A robot's 20 mm hollow lift shaft, hardened and grooved with ball tracks, needs an end stop at each end of its 250 mm stroke. Each stop must grip the shaft without marking or drilling it, be set to a fraction of a millimetre, and hold against the lift's peak force of 1,900 N. A rubber ring 36 mm across is glued to its inner face and meets the nut. The lower stop hangs in the open over packed food and is wiped down; between ring and shank, which must stay free for 40 mm from the shaft's end, it has 37 mm of length. The upper one works inside a hood that leaves 46 mm of radius, and has 27 mm of length between its ring and the shaft's upper end. 240 are needed a year.

A set screw would mark the hardened shaft and bear on one spot, so this is a clamp ring. It is turned from 304, which takes wiping without a coating, to 38 mm outside and 20 inside; the face then backs the whole 36 mm rubber ring.

One slit of 1.5 mm is milled through one side, and two M4 screws draw it shut. Placing them 14.5 mm from the axis leaves 2.25 mm between their clearance holes and the bore, and 1.6 mm where the heads' counterbores come nearest to it. The collar is 25 mm long, so that both screws fit one above the other, 12 mm apart, and the grip spans more than one turn of the shaft's 20 mm lead. I estimate that it holds 3.8 kN, twice the peak; a pull test has to confirm that.

The screw heads seat on flats in 8 mm counterbores. The threads are cut in the far jaw, so there are no loose nuts over the food.

The model, in FreeCAD:

```python
"""Collar."""

import FreeCAD as App
import Part
from FreeCAD import Vector

LEAD_IN = 0.5
CLEAR = {3: 3.4, 4: 4.5, 5: 5.5, 6: 6.6, 8: 9, 10: 11, 12: 13.5}
QUILL_D = 20
COLLAR_D = 38
COLLAR_H = 25
COLLAR_SLIT = 1.5
COLLAR_SCREW = 14.5
COLLAR_SEAT = 5
COLLAR_BORE_D = 8
COLLAR_SCREWS_Z = (6.5, 18.5)  # two M4 hold 3.8 kN, twice the lift's peak

r = COLLAR_D / 2
bore = QUILL_D / 2

# Half section (r, z), with its outward corners chamfered, those at the bore's mouths too
COLLAR = [
    (bore + LEAD_IN, 0),
    (r - LEAD_IN, 0),
    (r, LEAD_IN),
    (r, COLLAR_H - LEAD_IN),
    (r - LEAD_IN, COLLAR_H),
    (bore + LEAD_IN, COLLAR_H),
    (bore, COLLAR_H - LEAD_IN),
    (bore, LEAD_IN),
]


def turned(points):
    half = Part.makePolygon([Vector(x, 0, z) for x, z in points + points[:1]])
    return Part.Face(half).revolve(Vector(0, 0, 0), Vector(0, 0, 1), 360)


collar = turned(COLLAR)
collar = collar.cut(Part.makeBox(r, COLLAR_SLIT, COLLAR_H, Vector(0, -COLLAR_SLIT / 2, 0)))
for d, y0, y1 in ((COLLAR_BORE_D, COLLAR_SEAT, r), (CLEAR[4], 0, r), (4, -r, 0)):
    for z in COLLAR_SCREWS_Z:
        collar = collar.cut(Part.makeCylinder(d / 2, y1 - y0, Vector(COLLAR_SCREW, y0, z), Vector(0, 1, 0)))

result = collar.removeSplitter()
Part.show(result)
```
